This is the left drive arm of a robot vacuum: it carries motor, gears and wheel through dust and hair, and swings 25° on the robot's pin. With the axle at (0, 0) and z = 0 at the gearbox's outer face, in mm, it holds a flanged axle bush (9 × 5, flange 11 × 1 from z = 14.4), 2.5 gear pins at (10.0, 55.6), (4.1, 40.5) and (2.5, 20.6) up to z = 15.1, a 24.4 × 30.8 motor at (0, 64) with its face at z = 16 and M3 holes 17 apart, and a 5.2 pivot bush at (25.4, 62.2) from z = 27 to 51.5; a lid closes it at z = 3 and a motor cap at z = 52. The motor's encoder board lies at z = 47.4 to 48.4, with a tongue 12 wide that reaches to y = 42.2 and a socket under it, whose wires leave toward -x. The arm stops against the chassis at both ends of its swing, and presses a drop switch when it hangs. The 70 tyre spans z = 17 to 35 on a hub open to 53, knocks reach 60 N, a spring at (-19.5, 66.5, 14.5) pulls 31 N roughly toward -y, and 200,000 are needed a year.

One piece has to hold the motor, gear pins, axle and pivot in line, so I mould it whole in ABS. The volume pays for a tool with one slide and a core pin that draws back. The gearbox walls and deck are 1.6 mm thick, and the tall walls lean 0.6° for release.

The spring pulls about 25 mm beside the middle of the pivot seat, a skewing moment of 31 × 0.0248 = 0.77 N m. The ear is therefore 25.6 mm deep and holds the bush along its whole body. The spring's lug is 6 mm wide and 3 mm thick, and bends at under 10 MPa.

The axle bush's seat clears it by 0.05 mm, and six narrow crush ribs do the gripping, so the boss is hardly strained. A ring 51.6 mm across stands 3 mm off the deck and reaches 2 mm into the hub against hair. The fenders stand 1.6 mm clear of the tyre.

CAD program (FreeCAD, mm):

```python
"""Left housing. All sizes are those of the right-hand one, with x the other way; the last lines mirror it."""

import math

import FreeCAD as App
import Part
from FreeCAD import Vector

DRAFT, FULL_DRAFT = 0.6, 1  # on tall walls and slim cores; in the gearbox and the motor tube's bore
LEAN, FULL_LEAN = (math.tan(math.radians(angle)) for angle in (DRAFT, FULL_DRAFT))


def polar(radius, angle, centre=Vector(0, 0, 0)):
    return centre + Vector(radius * math.cos(math.radians(angle)), radius * math.sin(math.radians(angle)), 0)


def bearing(a, b):
    """The direction from a to b, in degrees from +X."""
    return math.degrees(math.atan2((b - a).y, (b - a).x))


AXLE = Vector(0, 0, 0)
MOTOR = Vector(0, 64, 0)
PIVOT_ARM, PIVOT_ANGLE = 25.5, 184
PIVOT = polar(PIVOT_ARM, PIVOT_ANGLE, MOTOR)
PINION_TEETH = 14
MODULES, WHEEL_TEETH = (0.5, 0.6, 0.7, 0.8), (38, 40, 43, 38)
SPANS = [module * (PINION_TEETH + teeth) / 2 for module, teeth in zip(MODULES, WHEEL_TEETH)]
FIRST_PIN, THIRD_PIN = polar(SPANS[0], 220, MOTOR), polar(SPANS[3], 97)
PIN_GAP = (THIRD_PIN - FIRST_PIN).Length
KNEE = math.degrees(math.acos((SPANS[1] ** 2 + PIN_GAP**2 - SPANS[2] ** 2) / (2 * SPANS[1] * PIN_GAP)))
SECOND_PIN = polar(SPANS[1], bearing(FIRST_PIN, THIRD_PIN) + KNEE, FIRST_PIN)
PINS = [FIRST_PIN, SECOND_PIN, THIRD_PIN]
PIN_D, PIN_LENGTH, PIN_FOOT = 2.5, 16, -0.9  # ISO 2338 dowels, shut in between the floors of their holes
PIN_BOSS_D = 4.8
DECK_BOSS_END = 12.4
WALL, SEAM, DECK_UNDER, DECK = 1.6, 3, 14.4, 16  # depths
GEARBOX = [
    (AXLE, 18.9),
    (THIRD_PIN, 18),
    (Vector(33, 48, 0), -22),
    (MOTOR, 14.2),
    (Vector(-12, 59, 0), 10),
    (Vector(-13.4, 47, 0), 10),
    (Vector(-12.8, 37, 0), 10),
    (Vector(-30.4, 26, 0), -10),
    (THIRD_PIN, 18),
]
LID_SCREWS = [Vector(-23.4, 54.6, 0), Vector(-1, 78.6, 0), Vector(15.4, 29, 0), Vector(-12, -15.6, 0)]
LOBE_D = 5.4
SPRING_EYE, SPRING_LUG_D = Vector(19.5, 66.5, 0), 6
SPRING_HOLE_D, SPRING_LUG = 2.2, 3
TIE_EYE, TIE_EYE_D, TIE_HOLE_D = Vector(14.5, 37.9, 0), 5.2, 1.7  # a lashing point for the harness' spare loop
STOP_PLATE = [(10, 30), (26.4, 27), (24.5, 31.2), (19.8, 38), (10, 38)]  # meets the chassis at running height
HAIR_RING_R, HAIR_RING_WALL, HAIR_RING_HEIGHT = 25.8, 1.2, 3  # reaches into the hub
PILOT_D = 1.7
LEAD_IN, LOCATING_PLAY = 0.3, 0.15
AXLE_D = 6
BUSH_D, BUSH_LENGTH, BUSH_FLANGE_D, BUSH_FLANGE = 9, 5, 11, 1  # the flange is shut in behind the axle's collar
SEAT_PLAY, CRUSH_RIBS, CRUSH_RIB_ANGLE, CRUSH = 0.05, 6, 3, 0.09  # the bushes are pressed on narrow ribs only
BUSH_BOSS_D = 13.4
BUSH_BOSS_TOP = 20.7
BOSS_RIBS = 6
BUSH_SEAT = BUSH_LENGTH + 0.1
FENDER_R, FENDER_WALL, FENDER_TOP, EDGE_BLEND = 38.2, 1.6, 33, 0.4
NEAR_FENDER, FAR_FENDER = (44.5, 125), (-78.5, -17.5)
FENDER_STEP, FENDER_STEP_TOP = -24.5, 35  # the far fender ends in a step that presses the drop switch and meets the chassis when the arm hangs
WEB_RIB_END, WEB_RIB, WEB_RIBS = 9.5, 1.1, (-63, -48, -33, -18, 3, 24)
TUBE_R, TUBE_BORE_R, TUBE_TOP, MOTOR_SEAT = 15, 13.4, 52, 2.5
SPREAD = (TUBE_TOP - DECK) * LEAN  # by how much the draft widens a full-height wall at the deck
CAP_SCREW_R, CAP_SCREW_ANGLES, COLUMN_D = 16.1, (51, 238), 5
CAP_SCREWS = [polar(CAP_SCREW_R, angle, MOTOR) for angle in CAP_SCREW_ANGLES]
COLUMN_CORE_D, COLUMN_CORE_TOP, CAP_PILOT_DEPTH = 3.3, 42.8, 7.8
EYE_D, EYE_BORE, EYE_TOP = 6.8, 3.8, 52.6
EAR_UNDER, EYE_LIP = 27, 1  # the ear holds the whole length of its bush, since the spring pulls beside it and skews the arm
PIVOT_SEAT_D = 5.2
PIVOT_SEAT_TOP = EYE_TOP - EYE_LIP
EAR = [(PIVOT, 3.1), (polar(21.4, 213.5, MOTOR), -5.9), (polar(14.2, 232, MOTOR), 1), (MOTOR, 9.1)]
EAR_POCKET = [(15.4, 0.8), (21.9, 0.8), (21.9, 2.4), (15.4, 4.1)]  # along the ear from the motor, and across
CREST, CREST_R, CREST_TOP = (-29, 41), 13.7, 53.6  # the piece of the tube that rises beside the cap
GUIDE_ANGLE, GUIDE_WIDTH, GUIDE_REACH, GUIDE_PAD_R = 25, 4.3, 19.8, 15.9
GUIDE_GUSSET = 2.5  # under the guide's root
POST, POST_SIZE, POST_ANGLE, POST_TOP, POST_RIB_TOP = Vector(16.4, 52.2, 0), (3.8, 1.1), 100, 47.5, 46.5
BOX_WIDTH, BOX_WALL, BOX_FRONT = 15.2, 1.25, 40.3  # the box over the encoder board's socket
TONGUE_SLOT_FLOOR, WIRE_NOTCH, WIRE_NOTCH_FLOOR = 47.1, (42.2, 47.8), 31.5  # the board's tongue lies in the slot; the wires drop into the notch from above
CAN_D = 24.4
PINION_HOLE_D = 9
MOTOR_SCREW_PITCH = 17


def belt(circles, inset=0):
    """The outline that runs anticlockwise round circles (centre, radius); a negative radius is a hollow."""
    rings = [(centre, radius - inset) for centre, radius in circles]
    pairs = list(zip(rings, rings[1:] + rings[:1]))
    normals = [bearing(a, b) - math.degrees(math.acos((ra - rb) / (b - a).Length)) for (a, ra), (b, rb) in pairs]
    edges = []
    for k, ((a, ra), (b, rb)) in enumerate(pairs):
        come, go = normals[k - 1], normals[k]
        turn = (go - come) % 360 if ra > 0 else -((come - go) % 360)
        edges.append(Part.Arc(*(polar(ra, come + turn * part, a) for part in (0, 0.5, 1))).toShape())
        edges.append(Part.LineSegment(polar(ra, go, a), polar(rb, go, b)).toShape())
    return Part.Wire(edges)


def sector(inner, outer, angles, centre=AXLE):
    """A part of a ring."""
    start, end = angles
    middle = (start + end) / 2
    return Part.Wire([
        Part.Arc(*(polar(outer, angle, centre) for angle in (start, middle, end))).toShape(),
        Part.LineSegment(polar(outer, end, centre), polar(inner, end, centre)).toShape(),
        Part.Arc(*(polar(inner, angle, centre) for angle in (end, middle, start))).toShape(),
        Part.LineSegment(polar(inner, start, centre), polar(outer, start, centre)).toShape(),
    ])


def polygon(points):
    return Part.makePolygon(points + points[:1])


def rectangle(x, y, length, width, spot=AXLE, angle=0):
    """The corners of a rectangle with its low corner at x, y in a frame that stands on spot and is turned by angle."""
    corners = ((x, y), (x + length, y), (x + length, y + width), (x, y + width))
    return [polar(u, angle, spot) + polar(v, angle + 90) for u, v in corners]


def shrink(points, inset):
    """The corners of an anticlockwise polygon, with each side moved inward."""
    moved = []
    for before, here, after in zip(points[-1:] + points[:-1], points, points[1:] + points[:1]):
        a, b = polar(1, bearing(before, here) + 90), polar(1, bearing(here, after) + 90)
        moved.append(here + (a + b) * (inset / (1 + a.dot(b))))
    return moved


def prism(outline, foot, tip):
    return Part.Face(outline.translated(Vector(0, 0, foot))).extrude(Vector(0, 0, tip - foot))


def loft(foot_outline, foot, tip_outline, tip):
    outlines = [foot_outline.translated(Vector(0, 0, foot)), tip_outline.translated(Vector(0, 0, tip))]
    return Part.makeLoft(outlines, True, True)


def taper(points, foot, tip):
    """A drafted block on an anticlockwise polygon, narrowing toward the height tip."""
    return loft(polygon(points), foot, polygon(shrink(points, abs(tip - foot) * LEAN)), tip)


def boss(spots, d, foot, tip, lean=LEAN):
    """Drafted round bosses or cored holes: d at the height foot, narrowing toward the height tip."""
    height = abs(tip - foot)
    way = Vector(0, 0, 1 if tip > foot else -1)
    return [Part.makeCone(d / 2, d / 2 - height * lean, height, spot + Vector(0, 0, foot), way) for spot in spots]


def bore(spots, d, mouth, floor, lead_in=0):
    """Straight holes from the height mouth to the height floor, with a chamfer at the mouth."""
    way = Vector(0, 0, 1 if floor > mouth else -1)
    tools = []
    for spot in spots:
        start = spot + Vector(0, 0, mouth)
        tools.append(Part.makeCylinder(d / 2, abs(floor - mouth), start, way))
        if lead_in:
            tools.append(Part.makeCone(d / 2 + lead_in, d / 2, lead_in, start, way))
    return tools


def bush_seat(mouth, floor):
    """A seat that just clears its bush. Crush ribs take up the scatter of the sizes, so that the boss is hardly strained."""
    ribs = []
    for angle in range(0, 360, 360 // CRUSH_RIBS):
        rib = sector((BUSH_D - CRUSH) / 2, BUSH_D / 2 + LEAD_IN, (angle, angle + CRUSH_RIB_ANGLE))
        ribs.append(prism(rib, mouth + LEAD_IN, floor))
    return [tool.cut(ribs) for tool in bore([AXLE], BUSH_D + SEAT_PLAY, mouth, floor, LEAD_IN)]


def make_guide_blank():
    """The wire guide, drawn down to the deck."""
    root = CREST_R - 0.1
    width = GUIDE_WIDTH + 2 * SPREAD
    return taper(rectangle(root, -width / 2, GUIDE_REACH + SPREAD - root, width, MOTOR, GUIDE_ANGLE), DECK, CREST_TOP)


def make_guide_clearance():
    """The room under the wire guide, which the mould's lower half reaches through."""
    across = polar(GUIDE_WIDTH, GUIDE_ANGLE - 90)
    profile = [
        (GUIDE_PAD_R - SPREAD, DECK),
        (GUIDE_REACH + 2, DECK),
        (GUIDE_REACH + 2, TUBE_TOP),
        (GUIDE_REACH, TUBE_TOP),
        (GUIDE_PAD_R, TUBE_TOP - GUIDE_GUSSET),
    ]
    points = [polar(along, GUIDE_ANGLE, MOTOR) + Vector(0, 0, z) - across for along, z in profile]
    return Part.Face(polygon(points)).extrude(across * 2)


# The web's straight sides, run on past its round edge
near_corner, far_corner = polar(FENDER_R, NEAR_FENDER[0]), polar(FENDER_R, FAR_FENDER[1])
WEB = [AXLE, polar(2 * FENDER_R, FAR_FENDER[0]), near_corner + (far_corner - near_corner) * 2, near_corner, LID_SCREWS[2]]


def make_web(foot, tip, inset=0):
    """The drafted web, narrowing toward the height tip."""
    return taper(shrink(WEB, inset), foot, tip).common(boss([AXLE], 2 * (FENDER_R - inset), foot, tip)[0])


rib_depth = DECK_UNDER - WEB_RIB_END

# Ribbed web behind the wheel
rib_width = WEB_RIB + 2 * rib_depth * LEAN
web_ribs = [taper(rectangle(0, -rib_width / 2, FENDER_R, rib_width, angle=angle), DECK_UNDER, WEB_RIB_END) for angle in WEB_RIBS]
pockets = make_web(WEB_RIB_END, DECK_UNDER, WEB_RIB).cut(web_ribs)
housing = make_web(DECK_UNDER, WEB_RIB_END).cut(pockets)

# Lug for the suspension spring
lug = belt([(SPRING_EYE, SPRING_LUG_D / 2), (polar(-SPRING_LUG_D, GUIDE_ANGLE, SPRING_EYE), SPRING_LUG_D / 2)])
spring_lug = prism(lug, DECK - SPRING_LUG, DECK)

# Gear chamber with its screw lobes and pin bosses
narrowing = (DECK_UNDER - SEAM) * FULL_LEAN
chamber = loft(belt(GEARBOX), DECK_UNDER, belt(GEARBOX, narrowing), SEAM)
cavity = loft(belt(GEARBOX, WALL), SEAM, belt(GEARBOX, WALL + narrowing), DECK_UNDER)
housing = housing.fuse([spring_lug, chamber]).removeSplitter()
housing = housing.cut(cavity)
bosses = boss(LID_SCREWS, LOBE_D, DECK_UNDER, SEAM, FULL_LEAN) + boss(PINS, PIN_BOSS_D, DECK_UNDER, DECK_BOSS_END)

# Deck
deck = [
    prism(outline, DECK_UNDER, DECK)
    for outline in (
        belt(GEARBOX),
        sector(HAIR_RING_R - 1, FENDER_R, (NEAR_FENDER[0], 100)),
        polygon([Vector(x, y, 0) for x, y in STOP_PLATE]),
        belt([(POST, 2.6), (polar(12, bearing(MOTOR, POST), MOTOR), 2.6)]),
    )
]
deck.append(prism(polygon(WEB), DECK_UNDER, DECK).common(Part.makeCylinder(FENDER_R, DECK - DECK_UNDER, Vector(0, 0, DECK_UNDER))))
deck += bore([AXLE], 2 * (HAIR_RING_R + 0.4), DECK_UNDER, DECK)
deck += bore([MOTOR], 2 * (TUBE_R + SPREAD + 0.1), DECK_UNDER, DECK)
deck += bore(LID_SCREWS, LOBE_D, DECK_UNDER, DECK)
deck += bore(CAP_SCREWS[:1], COLUMN_D + 2 * (SPREAD + 0.1), DECK_UNDER, DECK)
deck += bore([TIE_EYE], TIE_EYE_D, DECK_UNDER, DECK)
housing = housing.fuse(bosses + deck).removeSplitter()

# Fenders
fenders = []
for (start, end), top in ((NEAR_FENDER, FENDER_TOP), (FAR_FENDER, FENDER_STEP_TOP)):
    thin = (top - DECK) * LEAN
    foot = sector(FENDER_R - FENDER_WALL, FENDER_R, (start, end))
    head = sector(FENDER_R - FENDER_WALL + thin, FENDER_R - thin, (start + 0.4, end - 0.4))
    fender = loft(foot, DECK, head, top)
    if top > FENDER_TOP:
        step = sector(FENDER_R - 2 * FENDER_WALL, FENDER_R + 1, (start, FENDER_STEP))
        fender = fender.cut(prism(step, FENDER_TOP, FENDER_STEP_TOP)).Solids[0]
    rims = [e for e in fender.Edges if abs(e.CenterOfMass.z - FENDER_TOP) < 0.01 and e.Length > 2 * FENDER_WALL]
    fenders.append(fender.makeFillet(EDGE_BLEND, rims))

# Hair ring, and the axle boss with the ribs that tie it to the ring
ring_top = DECK + HAIR_RING_HEIGHT
hair_ring = boss([AXLE], 2 * HAIR_RING_R, DECK, ring_top)[0]
hair_ring = hair_ring.cut(boss([AXLE], 2 * (HAIR_RING_R - HAIR_RING_WALL), ring_top, DECK)[0])
boss_ribs = [
    prism(polygon(rectangle(0, -WEB_RIB / 2, HAIR_RING_R - HAIR_RING_WALL / 2, WEB_RIB, angle=k * 360 / BOSS_RIBS)), DECK, ring_top - LEAD_IN)
    for k in range(BOSS_RIBS)
]
axle_boss = boss([AXLE], BUSH_BOSS_D, DECK, BUSH_BOSS_TOP)
housing = housing.fuse(fenders + [hair_ring] + boss_ribs + axle_boss).removeSplitter()

# Socket box, whose side walls run on to the fender
box_width = BOX_WIDTH + 2 * SPREAD
box = [taper(rectangle(-box_width / 2, BOX_FRONT - SPREAD, box_width, MOTOR.y - BOX_FRONT), DECK, TUBE_TOP)]
for side in (-1, 1):
    middle = side * (BOX_WIDTH - BOX_WALL) / 2
    wall = BOX_WALL + SPREAD
    box.append(taper(rectangle(middle - wall / 2, FENDER_R - 1.4, wall, 5), DECK, FENDER_TOP - 0.5))
housing = housing.fuse(box).removeSplitter()
room_width = BOX_WIDTH - 2 * BOX_WALL
housing = housing.cut(taper(rectangle(-room_width / 2, BOX_FRONT + BOX_WALL, room_width, MOTOR.y - BOX_FRONT - BOX_WALL), TUBE_TOP, DECK))

# Wire guide on its pad, and the wire post with its rib
guide = make_guide_blank().cut(make_guide_clearance())
post_length, post_width = (size + 2 * SPREAD for size in POST_SIZE)
post = taper(rectangle(-post_length / 2, -post_width / 2, post_length, post_width, POST, POST_ANGLE), DECK, POST_TOP)
post_rib_width = WEB_RIB + SPREAD
post_rib = taper(
    rectangle(0, -post_rib_width / 2, (POST - MOTOR).Length - TUBE_BORE_R, post_rib_width, POST, bearing(POST, MOTOR)),
    DECK,
    POST_RIB_TOP,
)
housing = housing.fuse([guide, post, post_rib]).removeSplitter()

# Motor tube with its screw columns and the pivot ear
tube = boss([MOTOR], 2 * (TUBE_R + SPREAD), DECK, TUBE_TOP)
columns = boss(CAP_SCREWS, COLUMN_D + 2 * SPREAD, DECK, TUBE_TOP)
ear = loft(belt(EAR, -(TUBE_TOP - EAR_UNDER) * LEAN), EAR_UNDER, belt(EAR), TUBE_TOP)
eye = boss([PIVOT], EYE_D + 2 * (EYE_TOP - EAR_UNDER) * LEAN, EAR_UNDER, EYE_TOP)[0]
eye = eye.makeFillet(EDGE_BLEND, [e for e in eye.Edges if abs(e.CenterOfMass.z - EYE_TOP) < 0.01])
crest = prism(sector(CREST_R, TUBE_R, CREST, MOTOR), TUBE_TOP, CREST_TOP)
housing = housing.fuse(tube + columns + [ear, eye, crest]).removeSplitter()
tools = []
for pocket in (EAR_POCKET, [(along, -across) for along, across in EAR_POCKET[::-1]]):
    points = [polar(along, PIVOT_ANGLE, MOTOR) + polar(across, PIVOT_ANGLE + 90) for along, across in pocket]
    tools.append(taper(points, TUBE_TOP, EAR_UNDER + WALL))
tools += boss([PIVOT], PIVOT_SEAT_D, EAR_UNDER, PIVOT_SEAT_TOP)
tools += bore([PIVOT], EYE_BORE, EAR_UNDER, EYE_TOP)
tools += boss([MOTOR], 2 * TUBE_BORE_R, TUBE_TOP, DECK + MOTOR_SEAT, FULL_LEAN)
tools += bore([MOTOR], CAN_D + LOCATING_PLAY, DECK + MOTOR_SEAT, DECK, LEAD_IN)
housing = housing.cut(tools)

# Ways for the board's tongue and the wires
tongue_slot = taper(rectangle(-room_width / 2, MOTOR.y - TUBE_R - 1, room_width, TUBE_R / 2), TUBE_TOP, TONGUE_SLOT_FLOOR)
wire_notch = taper(
    rectangle(BOX_WIDTH / 2 - 2 * BOX_WALL, WIRE_NOTCH[0], 4 * BOX_WALL, WIRE_NOTCH[1] - WIRE_NOTCH[0]),
    TUBE_TOP,
    WIRE_NOTCH_FLOOR,
)
housing = housing.cut([tongue_slot, wire_notch])

# Holes
holes = bore([MOTOR], PINION_HOLE_D, DECK, DECK_UNDER)
holes += bore([MOTOR + Vector(side * MOTOR_SCREW_PITCH / 2, 0, 0) for side in (-1, 1)], 3.4, DECK, DECK_UNDER)
holes += bore([TIE_EYE], TIE_HOLE_D, DECK, DECK_UNDER)
for mouth, floor in ((DECK, DECK - SPRING_LUG), (DECK - SPRING_LUG, DECK)):
    holes += bore([SPRING_EYE], SPRING_HOLE_D, mouth, floor, LEAD_IN)
holes += bore([AXLE], BUSH_FLANGE_D + 2 * LOCATING_PLAY, DECK_UNDER, DECK_UNDER + BUSH_FLANGE)
holes += bush_seat(DECK_UNDER + BUSH_FLANGE, DECK_UNDER + BUSH_SEAT)
holes += bore([AXLE], AXLE_D + 0.6, BUSH_BOSS_TOP, DECK)
holes += bore(PINS, PIN_D - 0.02, DECK_BOSS_END, PIN_FOOT + PIN_LENGTH, LEAD_IN)
for spots, mouth, floor in ((LID_SCREWS, SEAM, DECK_UNDER), (CAP_SCREWS, TUBE_TOP, TUBE_TOP - CAP_PILOT_DEPTH)):
    holes += boss(spots, PILOT_D, mouth, floor)
    holes += bore(spots, PILOT_D - 0.1, mouth, mouth + (floor - mouth) / 10, LEAD_IN)
holes += boss(CAP_SCREWS, COLUMN_CORE_D, DECK_UNDER, COLUMN_CORE_TOP)
housing = housing.cut(holes).removeSplitter()

result = housing.mirror(Vector(0, 0, 0), Vector(1, 0, 0))
Part.show(result)
```
